A heater's front needs a surface for its rating data, and two assembly slots there should disappear from view.

Sizes count from the middle of the front, which is flat for 95 mm of width.

- The slots are 13 wide and 1.9 high, centred 27 to either side and 10.9 up. Metal tongues inside them end 0.4 mm below the surface.
- Air slots begin 27 up and must stay open.
- A round scale below reaches up to -9.3.
- The front is bare aluminium in dry cabinet air up to about 40 °C. Hands brush over it, and its edges must not lift.
- 4,000 a year.

Nothing loads this part, so thin film is enough: white self-adhesive polyester, 0.1 mm thick. A steel-rule die cuts it, which is a cheap tool for a plain outline.

It is 83.5 mm long and 24.5 high, placed with its middle 11 mm up. That puts both slots almost on its centre line, with 8.25 mm of film glued beyond their outer ends and over 11 mm above and below. The film bridges only 1.9 mm of open height, and the tongues do not touch it.

Its upper edge lies at 23.25 mm, 3.7 mm below the air slots, and its lower edge at -1.25 mm, 8 mm above the scale. Each end stays about 6 mm inside the flat width, so no edge runs onto a bend. The corners are rounded to 3 mm, because sharp ones are the first to lift under a hand.

The model, in FreeCAD:

```python
"""Label. Origin: the middle of its glued face, 11 mm above the middle of the front. Y points up, Z out of the front."""

import FreeCAD as App
import Part
from FreeCAD import Vector

LABEL_L = 83.5
LABEL_H = 24.5
LABEL_R = 3
LABEL_T = 0.1

label = Part.makeBox(LABEL_L, LABEL_H, LABEL_T, Vector(-LABEL_L / 2, -LABEL_H / 2, 0))
corners = [e for e in label.Edges if abs(e.BoundBox.ZLength - LABEL_T) < 0.01]
label = label.makeFillet(LABEL_R, corners)

result = label
Part.show(result)
```
